The base of a robot's foot. Datum: below the ankle, y forward.
- The foot must fit a rectangle of 140 cm².
- Ankle brackets on top: M3 nuts at (±18, -63) and (±24, 22.5). Nothing may stand proud of the underside there.
- Sensors beneath: 18 mm round, at (±30.5, 57) and (±30.5, -64). They carry the robot's 43 N, at worst all at the toe.
- Their plugs pass upward through 6 x 8 mm at (±36, 29) and (±36, -36).
- Covers beneath: M3 screws at (±15, 37) and (±15, -44). Toe cover on top: M3 at (±36.5, 45).
- Circuit board on top: press-in standoffs for 4.2 mm holes at (±27, 40) and (0, 60).
- Leg plates dip in from above as the ankle rolls: keep x 7 to 28, y -32 to 9 open on both sides.
- 12 a year.

Every neighbour meets this part on its top or its underside, so it stays a flat plate: laser-cut 6061, with no bend to ask for a softer alloy. At 85 x 145 mm it takes 123 cm², and its 12 mm corners follow round the sensors.

The flush screws set the thickness. An M3 countersink is 1.76 mm deep; 3 mm leaves 1.24 mm of land under it, while 2 mm would leave a knife edge. The covers' screws also get 3 mm of thread straight in the plate, without nuts.

The two openings, 25 x 45 mm, leave 35 mm of width. With all 43 N at the toe sensors and the plate held at its bracket screws, the moment at the openings' front edge is about 1,300 N mm, and 1300 / 52.5 = 25 MPa. 6061-T6 yields at about 275, so the openings cost nothing that matters.

After cutting, a jig guides the countersinks and the taps.

The part in OpenSCAD (millimetres):

```openscad
// Foot plate.

$fn = 96;

M3_CLEAR = 3.2;
CLINCH_HOLE = 4.2;                      // self-clinching nuts and standoffs, M2.5 and M3
SUNK_HEAD = 6.72;                       // M3, ISO 10642
SHEET = 2;
LINK = 2.5;
THICK = 3;
SERVO_DEPTH = 41;                       // Dynamixel RX-64
HORN_STAND = 4.5;
IDLER_FACE = HORN_STAND + LINK;         // outer face of the link
CASE_FACE = SERVO_DEPTH / 2;
HORN_FACE = CASE_FACE + HORN_STAND;
ROLL_Y = -47;                           // middle of the roll servo: its plugs draw 11 mm before they meet the pitch servo
ROLL_HORN = ROLL_Y - HORN_FACE;
BRIDGE_THICK = 6;
BRIDGE_FACE = CASE_FACE + BRIDGE_THICK;
FRONT_FACE = BRIDGE_FACE + IDLER_FACE;  // front face of the front ankle bracket
FOOT_WIDE = 85;
HEEL = -76;
TOE = 69;
FOOT_CORNER = 12;
BRACKET_BOLT = 9;
HEEL_BOLTS = 36;
INSTEP_BOLTS = 48;
FOOT_BOLTS = [
    for (s = [1, -1]) [s * HEEL_BOLTS / 2, ROLL_HORN + BRACKET_BOLT],
    for (s = [1, -1]) [s * INSTEP_BOLTS / 2, FRONT_FACE - SHEET - BRACKET_BOLT]
];
FOOT_WINDOW = [25, 45];                 // the shin's plates dip into these as the ankle rolls
FOOT_WINDOW_AT = [17.5, -11.5];
FOOT_BOARD_Y = 50;
FOOT_BOARD_HOLES = [[27, -10], [-27, -10], [0, 10]];
SOLE_BOLTS = [[15, -20], [-15, -20]];   // here and in SOLE_PORTS, y counts from the row of sensors at the toe
SOLE_PORT = [6, 8];                     // a sensor's plug passes the plate
SOLE_PORTS = [[36, -28], [-36, -28]];
TOE_CAP_BOLTS = [[36.5, 45], [-36.5, 45]];  // driven from above, into the foot plate
eps = 0.01;

module rounded_rectangle(size, corner) {
    offset(r = corner)
        square([size[0] - 2 * corner, size[1] - 2 * corner], center = true);
}

// Round holes.
module holes(points, d) {
    for (p = points)
        translate(p) circle(d = d);
}

// Rounded windows.
module windows(points, size, corner) {
    for (p = points)
        translate(p) rounded_rectangle(size, corner);
}

// Holes with a 90 degree mouth, sunk from the underside.
module countersink(points, d, mouth, depth) {
    for (p = points)
        translate([p[0], p[1], -eps]) {
            cylinder(d = d, h = depth + 2 * eps);
            cylinder(r1 = mouth / 2 + eps, r2 = 0, h = mouth / 2 + eps);
        }
}

// The toe's row of sensors, and the heel's, turned round.
module sole_ends() {
    translate([0, TOE - FOOT_CORNER]) children();
    translate([0, HEEL + FOOT_CORNER]) rotate(180) children();
}

// 123 cm2 of sole.
module foot_plate() {
    difference() {
        linear_extrude(THICK)
            difference() {
                translate([0, (HEEL + TOE) / 2])
                    rounded_rectangle([FOOT_WIDE, TOE - HEEL], FOOT_CORNER);
                windows([for (s = [1, -1]) [s * FOOT_WINDOW_AT[0], FOOT_WINDOW_AT[1]]], FOOT_WINDOW, 6);
                translate([0, FOOT_BOARD_Y]) holes(FOOT_BOARD_HOLES, CLINCH_HOLE);
                sole_ends() {
                    windows(SOLE_PORTS, SOLE_PORT, 1.5);
                    holes(SOLE_BOLTS, 3);       // M3
                }
                holes(TOE_CAP_BOLTS, 3);        // M3
            }
        countersink(FOOT_BOLTS, M3_CLEAR, SUNK_HEAD, THICK);
    }
}

foot_plate();
```
